A glass valve plug is kept in its housing by a spring that pushes outward on a small removable keeper. That keeper is your part.

It sits across the plug's 8.5 mm tail, in a groove 5 mm across at the bottom and 1.2 mm wide. The groove's outer flank is flat out to 6.4 mm diameter, then slopes outward over 1.5 mm to the tail's full width. On the inner side lies a washer, 14 mm outside with a 9 mm hole, which presses with 2 N in service and up to 5.4 N if the plug is pulled. With the keeper off, the washer comes out 1.2 mm and covers the groove's floor, leaving 1.1 mm of the slope open; the keeper has to wedge it back from there. The keeper turns with the plug and must not work loose.

Users take it off sideways with finger and thumb, no tools, at every cleaning, and push it back the same way. They wear thin gloves. Acid and solvent vapours are about. Two per funnel, 800 a year.

It has to snap over glass again and again, so I bend it from 0.8 mm stainless spring steel 301, stress relieve it and blacken it. Pushed on, the wire runs down the flank's slope, presses the washer back 1.2 mm and drops into the 1.2 mm groove with 0.4 mm to spare.

Two bows of 2.5 mm inside radius hug the groove. Their wire lies on the flat flank, and the legs and the loop's sides cross the washer outside its 9 mm hole, which carries the spring's push.

The gap between the legs is 3.6 mm, so each leg must spring out 0.7 mm to pass the 5 mm groove. That is what holds it on. On the other side the wire closes to 1.5 mm, so the clip can't be pushed too far.

From there it opens into a closed loop, the grip for pulling. As drawn, the bows just touch the groove and have no preload; the narrower legs and the washer's push keep the clip in place. The free ends turn back in hooks of 1.3 mm radius, which guide the tail in and leave no sharp ends towards the glove. The force to pull it, perhaps 2 to 4 N, is to be tested.

CAD program (CadQuery, mm):

```python
"""Clip."""

from math import cos, radians, sin
import cadquery as cq

GROOVE_R = 2.5
WIRE, HOOK_R, HOOK_L, LEG_L, LOOP_L, SPLAY = 0.8, 1.3, 2, 9, 6, 10
KNEE_R, MOUTH_ANGLE, NECK_ANGLE = 2, 31, 50  # the clip's bows round the groove
BOW_R = GROOVE_R + WIRE / 2
KNEE = BOW_R + KNEE_R
LOOP_R = (KNEE * cos(radians(NECK_ANGLE)) + LOOP_L * sin(radians(SPLAY))) / cos(radians(SPLAY)) - KNEE_R
CLIP_START = (KNEE * sin(radians(MOUTH_ANGLE)) + LEG_L - HOOK_L, KNEE * cos(radians(MOUTH_ANGLE)) - KNEE_R + 2 * HOOK_R, 0)
CLIP_HALF = [HOOK_L, (-180, HOOK_R), LEG_L, (-MOUTH_ANGLE, KNEE_R), (MOUTH_ANGLE + NECK_ANGLE, BOW_R),
             (-NECK_ANGLE - SPLAY, KNEE_R), LOOP_L]
CLIP = CLIP_HALF + [(180 + 2 * SPLAY, LOOP_R)] + CLIP_HALF[::-1]
radius = WIRE / 2

line = cq.Workplane("XY").moveTo(CLIP_START[0], CLIP_START[1])
way = 0  # heading in degrees
for step in CLIP:
    if isinstance(step, tuple):
        turn, bend_r = step
        chord = 2 * bend_r * sin(radians(abs(turn) / 2))
        chord_way = radians(way + turn / 2)
        line = line.tangentArcPoint((chord * cos(chord_way), chord * sin(chord_way)), relative=True)
        way += turn
    else:
        line = line.polarLine(step, way)

result = cq.Workplane("YZ", origin=CLIP_START).circle(radius).sweep(line.wire())
```
